A touch screen stands in front of a robot's arch and needs a neck. Datum: the top face of the arch's cross bar, on its centreline; the bar is 30 mm wide and 8 thick.
- Two M4 x 12 screws come up through the bar, 18 mm to either side and 3 mm behind the centreline. They have no room for nuts.
- The head's plastic back has M4 inserts at ±31, 18 and 66 above the datum. Their faces lie 41.5 mm ahead of the centreline and look forward.
- A stop button's contacts and leads fill the middle of the head, from 30 mm up and 20 mm to either side.
- The neck passes a slot 61 x 4.6 mm.
- A user may press the screen's upper edge, 99 mm up, with 40 N.
- The screen must feel firm.

The slot nearly dictates a flat strap, so I bend one piece of 4 mm S235: a 60 mm wide leg on the bar, and a plate that stands up inside the head. It is laser cut, bent once, tapped and zinc plated.

The thickness is set by thread and feel. The M4 x 12 screws pass the 8 mm bar and find exactly 4 mm of steel, tapped, so no nuts are needed.

The plate splits into two prongs, 14 mm wide, which reach the upper inserts and leave 48 mm open between them for the stop button. Pressing the top edge gives 40 N x 99 mm = 4 N m at the bend, or 25 MPa across 60 mm. At the prongs' root it is 2.8 N m on 75 mm³, about 37 MPa. The leg runs 10 mm behind its screws, which keeps their pull near 200 N each.

CAD program (FreeCAD, mm):

```python
"""Head bracket. x runs across, y up, and z forward out of the screen; the brief's datum lies at y = -12, z = -60."""

import math

import FreeCAD as App
import Part
from FreeCAD import Vector

SIDES = (1, -1)
CLEAR = {3: 3.4, 4: 4.5, 5: 5.5, 6: 6.6, 8: 9}
THIN = 2.5  # shells of arch and head
UPRIGHT_L = 700
UPRIGHT_HIGH = (196, 231, 68)
CROWN_X = 120  # centres of the two bends
CHANNEL_X = 205
CHANNEL_WEB = 5
BOW_W = 30
BOW_T = 8
BOW_R = CHANNEL_X + CHANNEL_WEB + BOW_T / 2 - CROWN_X
HEAD_HUMP = 26
HEAD_UP = 810
STOP_AT = (0, 34)
BRACKET_T, BRACKET_W, FORK_X, FORK_W = 4, 60, 31, 14  # head bracket
BRACKET_Y = UPRIGHT_L + BOW_R + BOW_T / 2 - HEAD_UP
BRACKET_SCREWS = [(s * FORK_X, BRACKET_Y + y) for y in (18, 66) for s in SIDES]
HEAD_BOSS = 5
BRACKET_TOP_SCREWS = [(s * 18, 3) for s in SIDES]


def rounded(points, radii):
    """A polygon whose corners have the given radii (0: sharp)."""
    corners = [Vector(x, y, 0) for x, y in points]
    bends = []
    for i, (p, radius) in enumerate(zip(corners, radii)):
        if not radius:
            bends.append([p])
            continue
        a = (corners[i - 1] - p).normalize()
        b = (corners[(i + 1) % len(corners)] - p).normalize()
        half = a.getAngle(b) / 2
        reach = radius / math.tan(half)
        middle = p + (a + b).normalize() * (radius / math.sin(half) - radius)
        bends.append([p + a * reach, middle, p + b * reach])
    edges = []
    for i, bend in enumerate(bends):
        edges.append(Part.LineSegment(bends[i - 1][-1], bend[0]).toShape())
        if len(bend) == 3:
            edges.append(Part.Arc(*bend).toShape())
    return Part.Face(Part.Wire(edges))


def both(points):
    """An outline from its half at +x."""
    return points + [(-x, y) for x, y in points[::-1]]


def folded(points, t):
    """The section of bent sheet: points follow one face, the metal lies to their left, and each bend has an inner radius of t."""
    line = [Vector(x, y, 0) for x, y in points]
    ways = [(b - a).normalize() for a, b in zip(line, line[1:])]
    normals = [Vector(-w.y, w.x, 0) for w in ways]
    shifts = [normals[0], *((a + b) * (1 / (1 + a.dot(b))) for a, b in zip(normals, normals[1:])), normals[-1]]
    radii = [0, *(2 * t if a.cross(b).z > 0 else t for a, b in zip(ways, ways[1:])), 0]
    other = [p + s * t for p, s in zip(line, shifts)]
    return rounded([(p.x, p.y) for p in line + other[::-1]], radii + [r and 3 * t - r for r in radii[::-1]])


BRACKET_FACE = -HEAD_HUMP + THIN + HEAD_BOSS


def behind(y):
    return -HEAD_HUMP - UPRIGHT_HIGH[2] / 2 - y


section = folded([(BRACKET_Y + 25, BRACKET_FACE + BRACKET_T), (BRACKET_Y, BRACKET_FACE + BRACKET_T), (BRACKET_Y, behind(BOW_W / 2 - 2))], BRACKET_T)
# x of the section runs along y, its y along z
upright = App.Placement(Vector(-BRACKET_W / 2, 0, 0), App.Rotation(Vector(1, 1, 1), 120))
sheet = section.transformed(upright.toMatrix()).extrude(Vector(BRACKET_W, 0, 0))

inner, outer, top = FORK_X - FORK_W / 2, FORK_X + FORK_W / 2, BRACKET_SCREWS[-1][1] + FORK_W / 2
fork = both([(outer, BRACKET_Y + 10), (outer, top), (inner, top), (inner, STOP_AT[1] - 16)])
prongs = rounded(fork, [4] * 8).translated(Vector(0, 0, BRACKET_FACE)).extrude(Vector(0, 0, BRACKET_T))  # passes the stop button's leads
bracket = sheet.fuse(prongs).removeSplitter()

holes = [Part.makeCylinder(CLEAR[4] / 2, BRACKET_T, Vector(x, y, BRACKET_FACE)) for x, y in BRACKET_SCREWS]
holes += [Part.makeCylinder(4 / 2, BRACKET_T, Vector(x, BRACKET_Y, behind(y)), Vector(0, 1, 0)) for x, y in BRACKET_TOP_SCREWS]
for hole in holes:
    bracket = bracket.cut(hole)

result = bracket
Part.show(result)
```
